The tail of a racing quadcopter must hold two aerials, the power plug and some small electronics. Datum: middle of the rotors, plate top; tail to +y, sizes in mm.
- Standoffs, 3.5 in diameter and 16 high, at (±7.5, 41).
- T aerial across the tail: hub 17 x 4.4 x 4.6 centred at y = 50.4, z = 4.7; its 1.2 lead comes from above.
- Video aerial pointing back: sleeve 5 in diameter from y = 48.2, z = 11.3.
- Power plug 10.2 x 5.2, mouth down, centred at y = 44.4, top at z = 4.5. It is soldered before this part goes on from above.
- To carry: receiver 10 x 10 x 3, two light strips 4 x 20, capacitor 6.3 x 11.
- A transmitter 16 wide and 3.7 high lies on the plate below, y = 24 to 38, and needs air. In front of it the main board, its top at z = 4.6, reaches back to y = 23.6, and an M2 screw stands 12 high at (0, 18).
- Cover inside: 10 each side, 17 high in the middle and 16 at the walls.
- 2,000 a year.

Aerials at the tail get hit, so their holder bends: it is moulded in TPU. Two sleeves with 3.4 mm bores grip the standoffs, and lead-ins help them on.

The plug's pocket is open below and to the front, so the mount comes down over a plug that already has its leads. A ledge stops the plug from being pushed up when a battery is connected. Nothing in the pocket's shape stops it from being pulled down when the battery is unplugged, so it is glued in.

Behind the back wall, two jaws hold the T aerial's hub and run on as tongues. A single tie round the tongues draws the jaws shut and holds the video aerial on top. Small stops keep the hub from sliding sideways, and its lead drops into a 1.8 mm slit. A 1.6 mm slit would leave a skin only 0.2 mm thick on the inner face of the cheek at -x, too thin to fill, so the slit runs out to that face at x = -5.1.

A shelf 1.4 mm thick reaches forward over the transmitter on two slim legs, with receiver and lights on top and a saddle for the capacitor beneath. The saddle spans less than half of the capacitor's round, so the capacitor is glued in too. The space between the sleeves stays open for air and for the aerial plugs.

The part in build123d (millimetres):

```python
"""Aerial mount. The tail stays open between its sleeves, for air and for the aerials' plugs."""

from build123d import *

UP = (Align.CENTER, Align.CENTER, Align.MIN)
PLATE_T = 2
STANDOFF_X, STANDOFF_FRONT, STANDOFF_REAR = 7.5, -17.7, 41
STANDOFF_D, STANDOFF_H = 3.5, 16
STANDOFFS = [(x, y) for y in (STANDOFF_FRONT, STANDOFF_REAR) for x in (STANDOFF_X, -STANDOFF_X)]
SLEEVE_D = 5.8
SLEEVE_OUT = 9.9
GRIP = 0.1  # by which the sleeves' bores are smaller than the standoffs
CAGE_ROOF = 3.7
PACK_TOP = -PLATE_T - CAGE_ROOF
T_Y = 50.4
T_Z = 4.7
T_HUB = (17, 4.4, 4.6)
WHIP_Z = 11.3
WHIP_SLEEVE = (5, 13.8)
JAW_HALF, LOW_JAW_HALF, TONGUE_END = 8, 5, 57
HUB_STOP = 0.9
MOUNT_BACK, MOUNT_WALL, PLUG_LEDGE = T_Y - T_HUB[1] / 2, 1.2, 0.9
SHELF_Y, SHELF_HALF, SHELF_Z, SHELF_T = 19.5, 9.6, 12.2, 1.4
LEG_Y, LEG, SADDLE = 26, (1.3, 4), (5.6, 8, 2)  # the shelf's front legs, and the capacitor's saddle under it
COAX_D, COAX_SLIT, COAX_X = 1.2, 1.8, -6
CAP_D, CAP_L, CAP_Y = 6.3, 11, 24.4
CAP_Z = SHELF_Z - SHELF_T - CAP_D / 2
XT30 = (10.2, 5.2)
XT30_BODY = (10, 6)
PLUG_Y, PLUG_Z = MOUNT_BACK - MOUNT_WALL - XT30[1] / 2, PACK_TOP + 0.2  # the power plug stands in the aerial mount, mouth down


def rounded(corners, plane=Plane.XY):
    """A polygon on a plane from (x, y, corner radius)."""
    with BuildSketch() as sketch:
        with BuildLine():
            Polyline(*[c[:2] for c in corners], close=True)
        make_face()
        for x, y, radius in corners:
            if radius > 0.1:
                fillet(sketch.vertices().sort_by_distance((x, y, 0))[0], radius)
    return plane * sketch.sketch


def both_sides(half):
    """The corners of a symmetric outline from those of its +x side."""
    return half + [(-x, *rest) for x, *rest in reversed(half) if x]


def across(y):
    """The plane across the craft at y, with x to the left and z up."""
    return Plane((0, y, 0), x_dir=(1, 0, 0), z_dir=(0, -1, 0))


def sleeves(y, bottom):
    """Two sleeves for a pair of standoffs, flattened toward the canopy's walls."""
    with BuildPart() as pair:
        with Locations((STANDOFF_X, y, bottom), (-STANDOFF_X, y, bottom)):
            Cylinder(SLEEVE_D / 2, STANDOFF_H - bottom, align=UP)
        Box(2 * SLEEVE_OUT, 200, 100, mode=Mode.INTERSECT)
    return pair.part


def sleeve_bores(y):
    with BuildPart() as bores:
        with Locations((STANDOFF_X, y), (-STANDOFF_X, y)):
            Cylinder((STANDOFF_D - GRIP) / 2, STANDOFF_H, align=UP)
    return bores.part


def shelf_outline():
    return rounded(both_sides([(SHELF_HALF, SHELF_Y, 1.5), (SHELF_HALF, STANDOFF_REAR, 0)]))


def plug_pocket():
    """Open below and to the front, so that it comes down over the power plug and its leads."""
    with BuildPart() as pocket:
        with Locations((0, PLUG_Y, PLUG_Z)):
            Box(*XT30, XT30_BODY[0], align=UP)
    return pocket.part


back, tongue, plug_top, under_shelf = MOUNT_BACK, WHIP_SLEEVE[0] / 2, PLUG_Z + XT30_BODY[0], SHELF_Z - SHELF_T
hub_top, hub_bottom, hub_end = T_Z + T_HUB[2] / 2, T_Z - T_HUB[2] / 2, T_Y + T_HUB[1] / 2
wall, ledge, jaw_top = back - MOUNT_WALL, back - MOUNT_WALL - PLUG_LEDGE, WHIP_Z - tongue
with BuildPart() as mount:
    add(sleeves(STANDOFF_REAR, 0))
    # back wall with a ledge over the power plug, and cheeks that tie it to the sleeves
    extrude(rounded([(wall, 0, 0), (back, 0, 0), (back, jaw_top, 0), (ledge, jaw_top, 0), (ledge, plug_top, 0), (wall, plug_top, 0)], Plane.YZ), JAW_HALF, both=True)
    for side in (1, -1):
        extrude(rounded([(STANDOFF_REAR, 0, 0), (wall, 0, 0), (wall, jaw_top, 0), (STANDOFF_REAR + 2, SHELF_Z, 0), (STANDOFF_REAR, SHELF_Z, 0)], Plane.YZ.offset(side * JAW_HALF)), JAW_HALF - XT30[0] / 2, dir=(-side, 0, 0))
    # jaws for the T aerial's hub run on as tongues; one tie draws them shut behind it and holds the video aerial on top
    for half, bottom, top in ((JAW_HALF, hub_top, jaw_top), (LOW_JAW_HALF, 0, hub_bottom)):
        extrude(rounded(both_sides([(half, back, 0), (half, hub_end, 0.5), (tongue, hub_end, 0), (tongue, TONGUE_END, 1)]), Plane.XY.offset(bottom)), top - bottom, dir=(0, 0, 1))
    # stops at both ends of the hub
    end = T_HUB[0] / 2
    extrude(rounded(both_sides([(JAW_HALF, back - 3, 0), (end + HUB_STOP, back - 1, 0), (end + HUB_STOP, back + HUB_STOP, 0), (end, back + HUB_STOP, 0), (end, back, 0)])), hub_bottom + HUB_STOP, dir=(0, 0, 1))
    # shelf for receiver and lights, on two legs, with the capacitor's saddle under it
    extrude(Plane.XY.offset(SHELF_Z) * shelf_outline(), SHELF_T, dir=(0, 0, -1))
    with Locations(*[(side * (SHELF_HALF - LEG[0] / 2), LEG_Y) for side in (1, -1)]):
        Box(*LEG, under_shelf, align=UP)
    with Locations((0, CAP_Y + CAP_L / 2, under_shelf - SADDLE[2])):
        Box(*SADDLE, align=UP)
    with Locations(across(CAP_Y + CAP_L).shift_origin((0, CAP_Y + CAP_L, CAP_Z))):
        Cylinder(CAP_D / 2 - GRIP / 10, CAP_L, align=UP, mode=Mode.SUBTRACT)
    add([sleeve_bores(STANDOFF_REAR), plug_pocket()], mode=Mode.SUBTRACT)
    with Locations(*STANDOFFS[2:]):  # lead-ins
        Cone(STANDOFF_D / 2 + 0.1, STANDOFF_D / 2 - 0.2, 0.6, align=UP, mode=Mode.SUBTRACT)
    # the T aerial's lead is laid into this slit from above; it runs out to the cheek's inner face, where a thin skin wouldn't fill
    extrude(rounded([(STANDOFF_REAR + 2.8, STANDOFF_H, 0), (STANDOFF_REAR + 2.8, jaw_top, 0), (back, T_Z - COAX_D, 0), (hub_end, T_Z - COAX_D, 0), (hub_end, STANDOFF_H, 0)], Plane.YZ.offset(COAX_X + COAX_SLIT / 2)), COAX_SLIT, dir=(-1, 0, 0), mode=Mode.SUBTRACT)

result = mount.part
```
